- Cradles a laser rangefinder and tilts it from −44° to +94°. Datum: tilt axis (x); beam toward −y when level.
- Rangefinder: 35 × 21.25 × 13.5, lenses on the tilt axis, plug below; M2 screws from the front, 30.5 apart, level with the lenses.
- Two flanged bearings, 4 × 9 × 4 (flange 10.3 × 1), inner faces at x = ±22.5, flanges inward.
- Drive pulley on the left at x = −25.5: two M3 at (y, z) = (4.8, ±8.3). Its bore fits over that bearing's end.
- Right upright: boss ends at x = 26.8. A fixed stop tooth reaches in to x = 24.6, at radius 6.9 to 10.1, from 10° to 40° below the rear horizontal.
- Home switch: slot 3.1 wide at x = 11, radius 21 to 28.7, 20° below the rear horizontal; dark from level down to −44°.
- A hand pushes with 50 N on the top rear edge.
- 50 a year.

A U of 3 mm walls, open in front and below, leaves beam and plug free. The hand bends its back by 50 × 49 / 4 = 612 N·mm. The wall alone, taken as 2 mm thick behind the rangefinder's pocket, would see 33 MPa. A top rib 13 deep and 3 thick brings that to about 7.

It is one solid PLA print, top down, with supports under the flag. Both bearing seats are reamed in line. The left bearing stands 1 mm proud and so centres the pulley.

On the right a pad brings the cheek out to x = 26.5. The stop groove in it spans the travel plus the tooth's own 30°, which is 168°, and at both ends the tooth bears over 1.9 mm.

The flag is 1.6 thick and reaches radius 26.2. One edge falls at level, and it runs 3° past the lower stop. Small bosses behind the back wall give the M2 inserts their length, and a slot takes a tie for the lead.

The part in CadQuery (millimetres):

```python
"""Yoke."""

import math
import cadquery as cq

ELEVATION, OVERRUN = (-40, 90), 4  # the range that is scanned, and how far past it the stops stand
TILT_STOPS = (ELEVATION[0] - OVERRUN, ELEVATION[1] + OVERRUN)
INSERT_D = 4
PRESS = 0.05  # interference of a steel part in or on machined PLA
EDGE_R = 1
TILT_OD = 9
TILT_B = 4
TILT_FLANGE = (10.3, 1)
TILT_SEAT_D, FLANGE_SEAT = TILT_OD - PRESS, 11
YOKE_X, YOKE_T = 25.5, 3
YOKE_FRONT, YOKE_BACK, YOKE_TOP, YOKE_BOTTOM, YOKE_RIB = -8.5, 13.5, 13, -14.5, 0.5
YOKE_BROW, YOKE_CORNER = (4, 6), (4, 8)  # bevels of the cheeks' top front and of the rear right corner
FIN_X, FIN_T, FIN_R, FIN_ROOT = 11, 1.6, 26.2, 19  # home flag
HOME, FIN_SPARE = 0, 3  # it darkens the switch from this elevation down to the lower stop, and a little further
RELIEF_X, RELIEF_BAR, RELIEF_SLOT = -13.5, 2.5, (3.2, 1.6)
CHEEK_BOSS, CHEEK_PAD = (8, 1.2), (6, 12)  # round the pulley's inserts, and round the right bearing
PIVOT_X = YOKE_X - YOKE_T
BEARING_OUT = PIVOT_X + TILT_B  # the cheeks' bearings stand 1 proud: the left one centres the pulley
TOOTH_R, TOOTH_ANGLE, TOOTH_HALF, TOOTH_TIP, TOOTH_CLEAR = (6.9, 10.1), -25, 15, 24.6, 0.5
PULLEY_CIRCLE = 9.6
PULLEY_ANGLE = 60
LIDAR_W = 26
LIDAR_H = 18.5
LIDAR_TOP = 8.7
LIDAR_R = 4
LIDAR_BLOCK = (17.5, 2.75, 8)
EAR_PITCH = 30.5
EAR_R = 2.25
LIDAR_POCKET, LIDAR_PLAY, EAR_BOSS = 1, 0.2, (9, 6, 1.5)
LIDAR_X, LIDAR_Y = -1.8, YOKE_BACK - YOKE_T + LIDAR_POCKET
M2_INSERT_D = 3
TILT_SEAT_ANGLE = 20


def polar(radius, angle):
    return radius * math.cos(math.radians(angle)), radius * math.sin(math.radians(angle))


PULLEY_SCREWS = [polar(PULLEY_CIRCLE, side * PULLEY_ANGLE) for side in (-1, 1)]  # y and z of the yoke
EARS = [(side * EAR_PITCH / 2, 0) for side in (-1, 1)]


def outline(corners):
    """A polygon from corners (x, y) or (x, y, radius)."""
    points = [c[:2] for c in corners]
    shape = cq.Sketch().polygon([*points, points[0]])
    for x, y, radius in (c for c in corners if len(c) == 3):
        shape = shape.reset().vertices(cq.selectors.NearestToPointSelector((x, y, 0))).fillet(radius)
    return shape.reset()


inner, wall = YOKE_X - YOKE_T, YOKE_BACK - YOKE_T
edge, tail = HOME - TILT_SEAT_ANGLE, TILT_STOPS[0] - FIN_SPARE - TILT_SEAT_ANGLE  # of the flag
low, high = TOOTH_ANGLE - TOOTH_HALF + TILT_STOPS[0], TOOTH_ANGLE + TOOTH_HALF + TILT_STOPS[1]  # ends of the stop groove
groove = TOOTH_R[0] - TOOTH_CLEAR, TOOTH_R[1] + TOOTH_CLEAR

yoke = (
    cq.Workplane("XY", origin=(0, 0, YOKE_BOTTOM))
    .placeSketch(outline([(-YOKE_X, YOKE_FRONT), (YOKE_X, YOKE_FRONT), (YOKE_X, YOKE_BACK - YOKE_CORNER[1], 3), (YOKE_X - YOKE_CORNER[0], YOKE_BACK, 2), (-YOKE_X, YOKE_BACK)]))
    .extrude(YOKE_TOP - YOKE_BOTTOM)
)

# the cheeks' outline
cheeks = (
    cq.Workplane("YZ")
    .placeSketch(outline([(YOKE_FRONT, YOKE_BOTTOM, 2.5), (YOKE_BACK, YOKE_BOTTOM), (YOKE_BACK, YOKE_TOP), (YOKE_FRONT + YOKE_BROW[0], YOKE_TOP, 2), (YOKE_FRONT, YOKE_TOP - YOKE_BROW[1], 8)]))
    .extrude(YOKE_X, both=True)
)
yoke = yoke.intersect(cheeks)

# room for the rangefinder
room = (
    cq.Workplane("XY", origin=(0, 0, YOKE_BOTTOM))
    .polyline([(-inner, YOKE_FRONT), (inner, YOKE_FRONT), (inner, wall - 4), (inner - 2.5, wall), (-inner, wall)])
    .close()
    .extrude(YOKE_TOP - YOKE_BOTTOM - YOKE_T)
)
yoke = yoke.cut(room)

# front of the top rib
rib_front = (
    cq.Workplane("XY", origin=(0, 0, YOKE_TOP))
    .placeSketch(outline([(-inner, YOKE_FRONT), (inner, YOKE_FRONT), (inner, YOKE_RIB, 4), (-inner, YOKE_RIB, 4)]))
    .extrude(-YOKE_T)
)
yoke = yoke.cut(rib_front)

yoke = (
    yoke.edges()
    .filter(
        lambda e: abs(e.Center().x) > inner - 0.01
        and e.BoundingBox().xlen < 0.01
        and e.Center().y < YOKE_FRONT + YOKE_BROW[0]
        and e.Center().z < YOKE_TOP - 1
    )
    .fillet(EDGE_R)
)

# home flag
flag_plane = cq.Workplane("YZ", origin=(FIN_X, 0, 0))
flag = (
    flag_plane.polyline([(wall, YOKE_BOTTOM), polar(FIN_ROOT, tail), polar(2 * FIN_R, tail), polar(2 * FIN_R, edge), polar(YOKE_BACK, edge)])
    .close()
    .extrude(FIN_T / 2, both=True)
    .intersect(cq.Workplane("YZ", origin=(FIN_X, 0, 0)).circle(FIN_R).extrude(FIN_T / 2, both=True))
)
yoke = yoke.union(flag)

# inserts of the pulley
bosses = cq.Workplane("YZ", origin=(-YOKE_X, 0, 0)).pushPoints(PULLEY_SCREWS).circle(CHEEK_BOSS[0] / 2).extrude(YOKE_T + CHEEK_BOSS[1])
inserts = cq.Workplane("YZ", origin=(-YOKE_X, 0, 0)).pushPoints(PULLEY_SCREWS).circle(INSERT_D / 2).extrude(YOKE_T + CHEEK_BOSS[1] + 1)
yoke = yoke.union(bosses).cut(inserts)

# pad round the right bearing, and the stop groove in it
pad = cq.Workplane("YZ", origin=(BEARING_OUT, 0, 0)).ellipse(*CHEEK_PAD).extrude(-YOKE_T)
stop_groove = (
    cq.Workplane("XY")
    .moveTo(TOOTH_TIP - TOOTH_CLEAR, groove[0])
    .rect(BEARING_OUT - TOOTH_TIP + TOOTH_CLEAR, groove[1] - groove[0], centered=False)
    .revolve(high - low, (0, 0, 0), (1, 0, 0))
    .rotate((0, 0, 0), (1, 0, 0), low)
)
yoke = yoke.union(pad).cut(stop_groove)

# seats of the F684 bearings
yoke = yoke.cut(cq.Workplane("YZ").circle(TILT_SEAT_D / 2).extrude(BEARING_OUT + 1, both=True))
yoke = yoke.cut(cq.Workplane("YZ").circle(FLANGE_SEAT / 2).extrude(inner + TILT_FLANGE[1], both=True))

# pocket for the TF-Luna's back
ear_x, ear_z, root_x = EAR_PITCH / 2, EAR_R - 0.2, LIDAR_W / 2 - 1
pocket = (
    cq.Workplane("XZ", origin=(LIDAR_X, LIDAR_Y, 0))
    .moveTo(0, LIDAR_TOP - LIDAR_H / 2)
    .rect(LIDAR_W, LIDAR_H)
    .extrude(LIDAR_POCKET)
    .edges("|Y")
    .fillet(LIDAR_R)
    .polyline([(-ear_x, -ear_z), (-root_x, -5), (root_x, -5), (ear_x, -ear_z), (ear_x, ear_z), (root_x, 5), (-root_x, 5), (-ear_x, ear_z)])
    .close()
    .extrude(LIDAR_POCKET)
    .pushPoints(EARS)
    .circle(EAR_R)
    .extrude(LIDAR_POCKET)
    .moveTo(0, LIDAR_TOP - LIDAR_H)
    .rect(LIDAR_BLOCK[0], 2 * LIDAR_BLOCK[1])
    .extrude(LIDAR_POCKET)
    .faces(">Y")
    .wires()
    .toPending()
    .offset2D(LIDAR_PLAY)
    .extrude(LIDAR_POCKET, combine=False)
)
yoke = yoke.cut(pocket)

# inserts for its ears
for x, z in EARS:
    yoke = yoke.union(
        cq.Workplane(obj=cq.Solid.makeCone(EAR_BOSS[0] / 2, EAR_BOSS[1] / 2, EAR_BOSS[2], cq.Vector(LIDAR_X + x, YOKE_BACK, z), cq.Vector(0, 1, 0)))
    )
yoke = yoke.cut(cq.Workplane("XZ", origin=(LIDAR_X, YOKE_BACK, 0)).pushPoints(EARS).circle(M2_INSERT_D / 2).extrude(YOKE_T, both=True))

# slot for the tie that relieves the plug
slot = cq.Workplane("XY", origin=(RELIEF_X, YOKE_BACK - YOKE_T / 2, YOKE_BOTTOM + RELIEF_BAR)).box(
    RELIEF_SLOT[0], YOKE_T, RELIEF_SLOT[1], centered=(True, True, False)
)
yoke = yoke.cut(slot)

result = yoke
```
